- Distributes oil for a hydraulic chain saw: 30 to 60 L/min at up to 250 bar.
- Datum: centre of the motor's pressure port on the mounting wall; across, up, out from the wall, in mm.
- Motor return port at 43 across. Both are G1/2 and pass a slot in the wall.
- Three M8 wall screws at (-5, 48), (45, 48), (20, 86).
- Supply and return hoses G1/2, bar-feed hose G1/4, all toward +across. An oil pump's G1/4 pilot fitting is below, at 0 across and 64 out.
- Holds a 250 bar relief cartridge (cavity C-10-2), a 40 bar reducing cartridge (C-10-3) and an M8 bleed jet with an 11 mm head, from feed line to tank.
- Cover: its floor lies 30 below the datum, with two M8 screws at 20 across, 19 and 42 out. Room inside: -42 to 99 across, 160 up, 165 out. The floor has a notch for a G1/4 plug at 43 across, 30 out. The hoses leave through a window in the side at 99 across, -26 to 102 up and 0 to 92 out.
- 80 a year.

Every cut sends a pressure cycle up to 250 bar through the block, so it is steel: S355, sawn, milled on its faces, drilled and reamed. It measures 111 × 126 × 88 mm.

Both cartridges enter from the top and can be changed with the hoses connected. They stand diagonally, 55 mm apart, which leaves room for a spanner. The relief valve's nose opens into the pressure line and its side port into the return. The reducing valve's nose feeds the bar's line.

The main drillings are 11 to 13 mm. At 60 L/min the oil runs at 10.5 m/s in the narrowest, acceptable over so short a way.

Four drillings only link others inside, and their mouths are closed with screw plugs, two G1/4 and two G1/8. One of these mouths has a flat floor 33 mm down, on which the bleed jet's head seats; with a drill's cone there, oil would pass round the jet.

The cartridge lands are reamed behind 30° lead-ins, so that the seals aren't cut on the way in.

The model, in FreeCAD:

```python
"""Manifold. x (u) runs across, y up and z (n) out from the wall; the brief's datum lies at (37, 112, 0). Names that end in _Z are heights, along y."""

import math
import FreeCAD as App
import Part
from FreeCAD import Vector


def tan(a): return math.tan(math.radians(a))


COARSE = {6: 1, 8: 1.25, 10: 1.5, 12: 1.75, 16: 2}
G18, G14, G38, G12, G34 = (9.728, 0.907), (13.157, 1.337), (16.662, 1.337), (20.955, 1.814), (26.441, 1.814)
UNF78 = (22.225, 1.814)
STUD_L = {G18: 8, G14: 12, G38: 12, G12: 14, G34: 16}  # stud ends to ISO 1179
MANIFOLD_U, MANIFOLD_Z, MANIFOLD = 14, 82, (111, 88, 126)
MANIFOLD_FAR, MANIFOLD_TOP = MANIFOLD_U + MANIFOLD[0], MANIFOLD_Z + MANIFOLD[2]
CAVITY_MOUTH, CAVITY_THREAD, CAVITY_CORE, CAVITY_LEAD, SIDE_PORTS = 24.8, 17.5, (20.5, 21.7), 30, (18.3, 34)
TWO_WAY, THREE_WAY = [(15.875, 33.3)], [(17.463, 38), (15.875, 47.6)]
MOTOR_PORT_Z = 112
MOTOR_PORTS = (37, 80)
PILOT_N = 64
P_LINE, T_LINE, FEED_LINE = (PILOT_N, MOTOR_PORT_Z), (30, MANIFOLD_TOP - SIDE_PORTS[0]), (PILOT_N, 152)  # n and height
INLET_Z = MANIFOLD_TOP - SIDE_PORTS[1]
BLEED_N = 55
MANIFOLD_SCREWS = [(32, 160), (82, 160), (57, 198)]
BOX_FLOOR_SCREWS = [(57, 19), (57, 42)]
X, Y, Z = Vector(1, 0, 0), Vector(0, 1, 0), Vector(0, 0, 1)
LEFT, DOWN, BACK = Vector(-1, 0, 0), Vector(0, -1, 0), Vector(0, 0, -1)


def turn(*profile, at, along):
    """Revolves a profile of (diameter, height) about the axis that starts at a point and runs along a direction."""
    points = []
    for d, z in profile:
        p = Vector(d / 2, 0, z)
        if not points or (p - points[-1]).Length > 1e-6:
            points.append(p)
    section = Part.Face(Part.makePolygon(points + [points[0]]))
    solid = section.revolve(Vector(0, 0, 0), Z, 360)
    solid.Placement = App.Placement(Vector(*at), App.Rotation(Z, along))
    return solid


def drilled(at, along, d, depth):
    return dict(at=at, along=along, d=d, depth=depth)


def tapped(at, along, size, length):
    """size: a metric coarse diameter, or (diameter, pitch)."""
    major, pitch = size if isinstance(size, tuple) else (size, COARSE[size])
    core = round(major - pitch + 0.01, 1) if major < 14 else round(2 * (major - pitch)) / 2
    return dict(drilled(at, along, core, length + 3.5 * pitch), tap=major, length=length)


def drill(shape, *bores):
    for b in bores:
        tip = 0 if b.get("flat") else b["d"] / 2 / tan(59)
        thread = [(b["tap"], 0), (b["tap"], b["length"])] if "tap" in b else [(b["d"], 0)]
        core = [(b["d"], thread[-1][1]), (b["d"], b["depth"])]
        shape = shape.cut(turn((0, 0), *thread, *core, (0, b["depth"] + tip), at=b["at"], along=b["along"]))
    return shape


CAVITIES = {"Relief valve": ((MOTOR_PORTS[0], MANIFOLD_TOP, T_LINE[0]), TWO_WAY), "Feed valve": ((MOTOR_PORTS[1], MANIFOLD_TOP, P_LINE[0]), THREE_WAY)}
RISER_MOUTH, BLEED_MOUTH = ((MOTOR_PORTS[1], MANIFOLD_Z, T_LINE[0]), Y), ((MOTOR_PORTS[1], FEED_LINE[1], MANIFOLD[1]), BACK)
INLET_MOUTH, SPILL_MOUTH = ((MANIFOLD_U, INLET_Z, P_LINE[0]), X), ((MOTOR_PORTS[1], T_LINE[1], MANIFOLD[1]), BACK)


def lead_ins(lands):
    """The cone before each land of a cavity: its large diameter, and the depths at which it begins and ends."""
    return [(d - 0.2, depth, depth + (d - 0.2 - land) / 2 / tan(CAVITY_LEAD)) for (d, depth), (land, _) in zip([CAVITY_CORE, *lands], lands)]


def manifold_holes():
    far, thick, (p_u, t_u), (p_n, t_n) = MANIFOLD_FAR, MANIFOLD[1], MOTOR_PORTS, (P_LINE[0], T_LINE[0])

    def port(at, along, size, d, depth):
        mouth = tapped(at, along, size, STUD_L[size] + 2 * size[1] + 0.5)
        return [dict(mouth, depth=depth)] if d == mouth["d"] else [mouth, drilled(at, along, d, depth)]

    def cavity(at, lands, d, height):
        return [dict(tapped(at, DOWN, UNF78, CAVITY_THREAD), depth=CAVITY_CORE[1]),
                *[drilled(at, DOWN, math.floor(2 * land - 0.4) / 2, depth + 0.5) for land, depth in lands],
                drilled(at, DOWN, d, MANIFOLD_TOP - height)]

    return [*port((far, P_LINE[1], p_n), LEFT, G12, 13, far - p_u + 7), *port((p_u, MOTOR_PORT_Z, 0), Z, G12, 11, p_n),  # pressure in, and out to the motor
            *port((t_u, MOTOR_PORT_Z, 0), Z, G12, 13, t_n + 7), *port(*RISER_MOUTH, G14, 11.8, T_LINE[1] - MANIFOLD_Z), *port((far, T_LINE[1], t_n), LEFT, G12, 13, far - p_u),  # from the motor, up, and out to tank
            *cavity(*CAVITIES["Relief valve"], 10, MOTOR_PORT_Z),  # nose: pressure; side: tank
            *port((p_u, MANIFOLD_Z, p_n), Y, G14, 8.5, INLET_Z - MANIFOLD_Z + 4),  # pressure down to the oiler's pilot, and up toward the feed valve
            *cavity(*CAVITIES["Feed valve"], 13, FEED_LINE[1] - 6), *port(*INLET_MOUTH, G18, 6.5, t_u - MANIFOLD_U - 6), *port(*SPILL_MOUTH, G18, 6.5, thick - t_n),  # nose: 40 bar; lower side: pressure; upper side: tank
            *port((far, FEED_LINE[1], p_n), LEFT, G14, 6.5, far - t_u),  # to the feed cylinder
            dict(*port(*BLEED_MOUTH, G14, 11.8, thick - BLEED_N), flat=True),  # from the feed line; the bleed jet's head seats on its floor
            dict(tapped((t_u, FEED_LINE[1], BLEED_N), BACK, 8, 11), depth=BLEED_N - t_n),  # through the jet to tank
            *[tapped((u, z, 0), Z, 8, 12) for u, z in MANIFOLD_SCREWS], *[tapped((u, MANIFOLD_Z, n), Y, 8, 12) for u, n in BOX_FLOOR_SCREWS]]


part = Part.makeBox(MANIFOLD[0], MANIFOLD[2], MANIFOLD[1], Vector(MANIFOLD_U, MANIFOLD_Z, 0))
part = drill(part, *manifold_holes())
for at, lands in CAVITIES.values():
    seat_depth = (CAVITY_MOUTH - CAVITY_CORE[0]) / 2 / tan(CAVITY_LEAD)
    part = part.cut(turn((0, 0), (CAVITY_MOUTH, 0), (CAVITY_CORE[0], seat_depth), (0, seat_depth), at=at, along=DOWN))  # seat of the cartridge's O-ring
    for (d, depth), (large, start, end) in zip(lands, lead_ins(lands)):
        part = part.cut(turn((0, start - 1), (large, start - 1), (large, start), (d, end), (d, depth), (0, depth), at=at, along=DOWN))

result = part.removeSplitter()
Part.show(result)
```
